We need the piston of a small hand pump that feeds a jack at up to 640 bar. It slides upright in a steel barrel with a 9.5 mm bore, 37 mm long, and has to carry its own seal.

The hand lever drives it through an 8 mm cross pin. With the piston down, the pin's centre is 20 mm above the barrel's top face; it rises 20 mm from there. The lever has two cheeks, 6.6 mm apart, whose straight undersides lie 9.5 mm below the pin. Above the pin runs the lever's round socket, its underside 8.6 mm away. The lever tilts from 9° below level to 36° above. This part must provide both stops: on the barrel's top going down, and against the cheeks going up.

Oil pushes back with 64 MPa × 70.9 mm² = 4.54 kN. A leaning link adds up to 0.32 kN sideways at the pin, at the top of the stroke. Build quantity: 4,000 a year.

Two loads act on the shank: 4.54 kN along it and 0.32 kN across it. The worst place is the barrel's mouth at the top of the stroke, 40 mm below the pin. Bending there is 320 × 40 / 83 mm³ = 154 MPa and compression 65, about 220 together. I turn it from 42CrMo4, quench and temper it, and grind the shank for the seal and the sliding fit.

The shank is 9.46 mm, so only 0.04 mm of play is open to the seal. It is 37 mm long: the foot ends flush with the barrel, and 17 mm stays guided at the top. A groove near the foot takes an O-ring, with a back-up ring above it on the dry side.

The 16 mm head has its shoulder 20 mm below the pin, which makes the lower stop. A 6.2 mm tongue fits between the cheeks. It ends in ledges 17 mm below the pin, where the cheeks land at 36°. The crown tapers to 6 mm; left at full width it would hit the socket as the lever tilts.

The part in CadQuery (millimetres):

```python
"""Plunger."""

from math import cos, radians, sqrt, tan
import cadquery as cq

LEAD_IN = 1
PUMP_BORE = 9.5
PLUNGER_D, PLUNGER_L, HEAD_D, HEAD_TIP, TONGUE_T = PUMP_BORE - 0.04, 37, 16, 6, 6.2
SHOULDER, CROWN, CROWN_EDGE = 20, 7.5, 4  # of the plunger's head, below and above its pin
GLAND_D = 6.7
GLAND_W = 3.6
GLAND_Z = 3
PIVOT_HOLE = 8.3
DROOP = 9
SWING = 45
CHEEK_GAP = 6.6
CHEEK_R = 9.5
LIFT = radians(SWING - DROOP)
TONGUE_L = CHEEK_R / cos(LIFT) + sqrt(HEAD_D**2 - CHEEK_GAP**2) / 2 * tan(LIFT)  # its ledges stop the cheeks at the top of the swing
SIDES = (-1, 1)

foot = -SHOULDER - PLUNGER_L
profile = [
    (0, foot),
    (PLUNGER_D / 2 - LEAD_IN / 2, foot),
    (PLUNGER_D / 2, foot + LEAD_IN / 2),
    (PLUNGER_D / 2, foot + GLAND_Z),
    (GLAND_D / 2, foot + GLAND_Z),
    (GLAND_D / 2, foot + GLAND_Z + GLAND_W),
    (PLUNGER_D / 2, foot + GLAND_Z + GLAND_W),
    (PLUNGER_D / 2, -SHOULDER),
    (HEAD_D / 2, -SHOULDER),
    (HEAD_D / 2, CROWN_EDGE),
    (HEAD_TIP / 2, CROWN),
    (0, CROWN),
]
plunger = cq.Workplane("XZ").polyline(profile).close().revolve(360, (0, 0, 0), (0, 1, 0))

flats = (
    cq.Workplane("XY", origin=(0, 0, -TONGUE_L))
    .pushPoints([(s * (TONGUE_T + HEAD_D) / 2, 0) for s in SIDES])
    .rect(HEAD_D, HEAD_D)
    .extrude(TONGUE_L + CROWN)
)
pivot = cq.Workplane("YZ").circle(PIVOT_HOLE / 2).extrude(HEAD_D, both=True)

result = plunger.cut(flats).cut(pivot)
```
